Premixed water and garnet flow down from a cutting head to a carbide nozzle insert through this tube. Datum: the tube's upper sealing face, distances downward.
- Head above: M14 × 1.5 port, threaded 12 mm and 15.5 mm deep; bonded seal 14.7 × 21 × 1.5 mm against the datum face.
- Insert: face at 56 mm, 11.9 mm diameter, 5 mm inlet; sealed by a 6 × 1.5 mm O-ring.
- Retaining cap: M16 × 1.5, starting at 27 mm; its 12 mm bore guides tube end and insert.
- 500 bar, 15 l/min; flow no faster than 7 m/s in the main passage.
- Changed on site with spanners as it wears.
- One per machine, 100 a year.

Wear and pressure rule here. A 7 mm passage keeps 15 l/min at 6.5 m/s. It narrows to 5 mm only in the last 5 mm, to match the insert's inlet; a cone at the top gathers the stream.

Pressure inside the 14.7 mm seal pulls with 8.5 kN. The weakest section is the thread relief, 11.7 mm outside and 69 mm² in area, which carries 123 MPa. Tempered 420 stainless, with 600 MPa yield, has ample reserve and resists grit better than softer grades.

All of it is turned about one axis, so passage and insert line up. A 22 mm collar covers the whole bonded seal. Below it, 17 mm flats take the spanner. The lower end has a 9 mm seat, 1.2 mm deep, that squeezes the O-ring by a fifth.

The model, in CadQuery:

```python
"""Nozzle tube. Its upper sealing face is z = 0, and +z points down, towards the insert."""

import math
import cadquery as cq

FINE, STUD_RELIEF = 1.5, 2.3  # pitch of the fine threads from M14 up, and what their relief is under them (DIN 76)
POINT = 140
HEAD_END = 98
PORT_D = 14
PORT_STUD_L = 11.5
PASSAGE_D = 7
SEAL_T = 1.5
TUBE_D, TUBE_L, TUBE_AF, TUBE_FLATS = 19, 26, 17, (6, 18)
TUBE_COLLAR_D, TUBE_COLLAR_L = 22, 3  # covers the whole seal
TUBE_STUD_D, TUBE_STUD_L, TUBE_NOSE_D, TUBE_NOSE_L = 16, 13, 12, 17
O_RING_SEAT_D = 9
O_RING_SEAT = 1.2
THROAT_D, THROAT_L = 5, 5  # the passage's last length, as wide as the insert's mouth
TUBE_TOP = HEAD_END + SEAL_T
TUBE_END = TUBE_TOP + TUBE_L + TUBE_STUD_L + TUBE_NOSE_L


def broken(corners):
    """Corners (diameter, z) of a turned outline; a third number chamfers that corner."""
    points = []
    for before, corner, after in zip([corners[-1], *corners], corners, [*corners[1:], corners[0]]):
        for d, z, *_ in (before, after) if len(corner) == 3 else ():
            share = corner[2] / math.hypot((d - corner[0]) / 2, z - corner[1])
            points.append((corner[0] + (d - corner[0]) * share, corner[1] + (z - corner[1]) * share))
        points += [corner] * (len(corner) == 2)
    return points


def spin(corners):
    """Revolves an outline about z."""
    return (
        cq.Workplane("XZ")
        .polyline([(d / 2, z) for d, z in broken(corners)])
        .close()
        .revolve(360, (0, 0, 0), (0, 1, 0))
    )


def point(d, angle=POINT):
    """How far a drill's point runs ahead of its full diameter."""
    return d / 2 / math.tan(math.radians(angle / 2))


def spanner_flats(across, span):
    return (
        cq.Workplane("XY", origin=(0, 0, sum(span) / 2))
        .pushPoints([(s * across, 0) for s in (-1, 1)])
        .box(across, 2 * across, span[1] - span[0])
    )


def stud(d, root, tip):
    """A fine-threaded stud with its relief, from the shoulder at root to its tip."""
    relief = root + math.copysign(2 * FINE, tip - root)
    return [(d - STUD_RELIEF, root), (d - STUD_RELIEF, relief), (d, relief), (d, tip, 1)]


TUBE_NOSE, TUBE_TIP = TUBE_L + TUBE_STUD_L, TUBE_END - TUBE_TOP
TUBE_MOUTH = 1.5  # the cone that gathers the stream
NOZZLE_TUBE = [
    (PASSAGE_D, -PORT_STUD_L, TUBE_MOUTH),
    *stud(PORT_D, 0, -PORT_STUD_L)[::-1],
    (TUBE_COLLAR_D, 0),
    (TUBE_COLLAR_D, TUBE_COLLAR_L, 0.5),
    (TUBE_D, TUBE_COLLAR_L),
    (TUBE_D, TUBE_L, 0.5),
    *stud(TUBE_STUD_D, TUBE_L, TUBE_NOSE),
    (TUBE_NOSE_D - 0.1, TUBE_NOSE),
    (TUBE_NOSE_D - 0.1, TUBE_TIP, 0.3),
    (O_RING_SEAT_D, TUBE_TIP),
    (O_RING_SEAT_D, TUBE_TIP - O_RING_SEAT),
    (THROAT_D, TUBE_TIP - O_RING_SEAT),
    (THROAT_D, TUBE_TIP - THROAT_L + point(PASSAGE_D - THROAT_D)),
    (PASSAGE_D, TUBE_TIP - THROAT_L),
]

result = spin(NOZZLE_TUBE).cut(spanner_flats(TUBE_AF, TUBE_FLATS))
```
